A vertical thruster works in an open tunnel through an underwater robot's hull, with its propeller just below the upper mouth. Suction hoses and ties hang nearby.

- Keep anything as big as the 44 mm hoses off the blades.
- Tunnel: aluminium tube, 75 mm outside and 67 mm bore. Two 3.4 mm holes face each other in its wall, 5 mm below the top edge.
- Propeller: 61 mm across. Its hub ends 12.5 mm below the edge, and a screw head stands 1.7 mm higher in the middle.
- Water passes both ways for about 11 N of thrust, so block as little of it as possible.
- It must come off with a screwdriver, to reach the propeller.
- Twenty a year, used in chlorinated water; no tooling.

A ring with four spokes leaves the most room for water, and printing it in PA12 needs no tool. The ring plugs 10 mm into the tunnel with 0.25 mm of play all round, and a 75 mm flange rests on the edge.

The openings are 23 mm from hub to ring, so a 44 mm hose can't enter. A finger still can, so the thruster must be off before anyone reaches in. Hub and spokes leave about 2,550 mm² open, 72% of the tunnel's bore.

The spokes are 12 mm deep along the flow, which makes them stiff while they stay narrow. Two are 3 mm wide. The other two are 6 mm wide, because the tunnel's screws run into them, in 2.3 mm pilot holes for 2.9 mm tapping screws.

The spokes end 2.5 mm above the propeller's hub. The guard's own hub is 18 mm across and hollowed 3 mm underneath, which leaves 3.8 mm over the screw head.

The model, in FreeCAD:

```python
"""Thruster guard."""

import FreeCAD as App
import Part
from FreeCAD import Vector
import math


def polar(radius, angle):
    return radius * math.cos(math.radians(angle)), radius * math.sin(math.radians(angle))


TAPPING_PILOT = {2.2: 1.7, 2.9: 2.3}


def radial(radius, angle, z):
    """Mouth and way of a hole that runs toward the z axis."""
    return Vector(*polar(radius, angle), z), Vector(*polar(-1, angle), 0)


TUNNEL_D = 75
TUNNEL_BORE = 67
GUARD_SCREW_DROP = 5
GUARD_DEPTH, GUARD_TOP, GUARD_SPOKE, GUARD_BORE = 10, 2, 6, 64
GUARD_HUB = [(18, 3 - GUARD_DEPTH, 1), (18, GUARD_TOP, -3), (6, GUARD_TOP + 7, -3), (0, GUARD_TOP + 7), (0, 3 - GUARD_DEPTH)]
RING_PILOTS = [(*radial(TUNNEL_BORE / 2, a, -GUARD_SCREW_DROP), TAPPING_PILOT[2.9], 10.5) for a in (90, 270)]


def half_section(points):
    """The half section of a turned piece, with its chamfers and radii."""
    corners = [Vector(p[0] / 2, 0, p[1]) for p in points]
    pieces = []
    for i, p in enumerate(points):
        corner = corners[i]
        if len(p) == 2:
            pieces.append((corner, None, corner))
            continue
        size = p[2]
        back = (corners[i - 1] - corner).normalize()
        ahead = (corners[(i + 1) % len(corners)] - corner).normalize()
        if size > 0:
            pieces.append((corner + back * size, None, corner + ahead * size))
        else:
            radius = -size
            half = back.getAngle(ahead) / 2
            reach = radius / math.tan(half)
            middle = corner + (back + ahead).normalize() * (radius / math.sin(half) - radius)
            pieces.append((corner + back * reach, middle, corner + ahead * reach))

    edges = []
    last = pieces[-1][2]
    for start, middle, end in pieces:
        edges.append(Part.LineSegment(last, start).toShape())
        if middle is not None:
            edges.append(Part.Arc(start, middle, end).toShape())
        elif start.distanceToPoint(end) > 1e-6:
            edges.append(Part.LineSegment(start, end).toShape())
        last = end
    return Part.Face(Part.Wire(edges))


def turned(points):
    return half_section(points).revolve(Vector(0, 0, 0), Vector(0, 0, 1), 360)


def drill(shape, *holes):
    """Cuts drilled holes."""
    for at, along, d, depth in holes:
        shape = shape.cut(Part.makeCylinder(d / 2, depth + 0.5, at - along * 0.5, along))
    return shape


def tunnel_ring(flange):
    """A ring with four spokes that plugs an end of the tunnel, under z = 0; the tunnel's screws go into the two wide spokes."""
    ring = turned([(TUNNEL_BORE - 0.5, -GUARD_DEPTH, 0.6), (TUNNEL_BORE - 0.5, 0), (flange, 0), (flange, GUARD_TOP, -1), (GUARD_BORE, GUARD_TOP, -1), (GUARD_BORE, -GUARD_DEPTH)])
    for length, width in ((GUARD_BORE + 1, GUARD_SPOKE / 2), (GUARD_SPOKE, GUARD_BORE + 1)):
        spoke = Part.makeBox(length, width, GUARD_DEPTH + GUARD_TOP, Vector(-length / 2, -width / 2, -GUARD_DEPTH))
        ring = ring.fuse(spoke).removeSplitter()
    return ring


guard = tunnel_ring(TUNNEL_D)
guard = guard.cut(Part.makeCylinder(GUARD_HUB[0][0] / 2, GUARD_HUB[0][1] + GUARD_DEPTH, Vector(0, 0, -GUARD_DEPTH)))
guard = guard.fuse(turned(GUARD_HUB)).removeSplitter()
guard = drill(guard, *RING_PILOTS)

result = guard.removeSplitter()
Part.show(result)
```
